- Holds a robot's battery, and lets staff draw it out to the rear and carry it by hand.
- Battery: 130 × 150 × 72 mm, 2.2 kg, held by two straps 25 mm wide and 1.5 mm thick.
- Datum: the battery's middle, on the flat metal floor it slides over; y to the rear.
- Ahead of it, a fixed dock has a tapered mouth: 64.6 mm wide at y -78.5, 48.6 mm at y -91.5, and 4.3 mm high above the floor.
- Behind it, the floor has an M5 thread at y 170 for a knurled thumb screw with a 10 mm collar.
- Room: 148 mm wide, 82 mm high (79 mm under a cable grommet that the battery passes on its way out), rearward to y 190.
- Worst load: carried level by its rear end.
- Indoors. One a year.

A single tray with a handle, grooves and a wedge would take several folded and joined pieces in sheet. For one a year I print it in PA12, which also slides well on metal.

The pocket is 131 × 151 mm, half a millimetre clear all round, with a 4 mm floor and a rim up to 14 mm. The straps pass under the floor in grooves 2 mm deep, so they do not drag. A tapered tongue, 4 mm thick, finds the dock without being seen and holds the front down. One thumb screw holds the rear, through a 6.1 mm hole that forgives small errors.

The 64 mm wide tail is a shallow channel with 3 mm walls. It carries a handle 52 mm high with a 50 × 28 mm opening for the fingers. Held level by the handle, pack and tray weigh about 24 N and act 138 mm away. That is 3.3 N m, or some 22 MPa in the handle's two 7 × 8 mm legs. Over the strap grooves the floor is only 2 mm thick and flexes.

The model, in build123d:

```python
"""Battery cradle."""

from build123d import *

WALL = 3
PLAY = 0.3
DECK_L = 524
BATTERY_W = 130
BATTERY_L = 150
BATTERY_Y = 80
CRADLE_T, CRADLE_WALL, CRADLE_H, CRADLE_TAIL_W, HANDLE_Y, THUMB_Y = 4, 3.5, 14, 64, 222, 250
TONGUE_W = (64, 48)
TONGUE_L = 13
STRAP_W = 25
STRAP_Y = 40
STRAP_WAY = 2
CLEAR = {3: 3.4, 4: 4.5, 5: 5.5, 6: 6.6}
UP = (Align.CENTER, Align.CENTER, Align.MIN)

w, l, end = BATTERY_W + 2 * CRADLE_WALL, BATTERY_L + 2 * CRADLE_WALL, DECK_L / 2 - BATTERY_Y
with BuildPart() as p:
    with BuildSketch():
        RectangleRounded(w, l, 6)
        RectangleRounded(CRADLE_TAIL_W, end, 6, align=(Align.CENTER, Align.MIN))
    extrude(amount=CRADLE_H)
    with BuildSketch(Plane.XY.offset(CRADLE_T)):
        RectangleRounded(BATTERY_W + 1, BATTERY_L + 1, 3)
        with Locations((0, l / 2)):
            Rectangle(CRADLE_TAIL_W - 2 * WALL, end, align=(Align.CENTER, Align.MIN))
    extrude(amount=CRADLE_H, mode=Mode.SUBTRACT)
    with BuildSketch():  # the tongue that finds the dock
        Polygon((-TONGUE_W[0] / 2, -l / 2), (-TONGUE_W[1] / 2, -l / 2 - TONGUE_L), (TONGUE_W[1] / 2, -l / 2 - TONGUE_L), (TONGUE_W[0] / 2, -l / 2), align=None)
    extrude(amount=CRADLE_T)
    chamfer(p.edges().group_by(Axis.Y)[0].filter_by(Axis.X), 1.2)
    with BuildSketch(Plane.XZ.offset(BATTERY_Y - HANDLE_Y)):
        RectangleRounded(CRADLE_TAIL_W, 52, 8, align=(Align.CENTER, Align.MIN))
        with Locations((0, 29)):
            RectangleRounded(CRADLE_TAIL_W - 14, 28, 8, mode=Mode.SUBTRACT)
    extrude(amount=8)
    with GridLocations(0, 2 * STRAP_Y, 1, 2):  # ways for the straps
        Box(w, STRAP_W + 4, STRAP_WAY, align=UP, mode=Mode.SUBTRACT)
        with GridLocations(BATTERY_W + 8, 0, 2, 1):
            Box(12, STRAP_W + 4, CRADLE_H, align=UP, mode=Mode.SUBTRACT)
    with Locations((0, THUMB_Y - BATTERY_Y, CRADLE_T)):
        Hole(CLEAR[5] / 2 + PLAY)

result = p.part
```
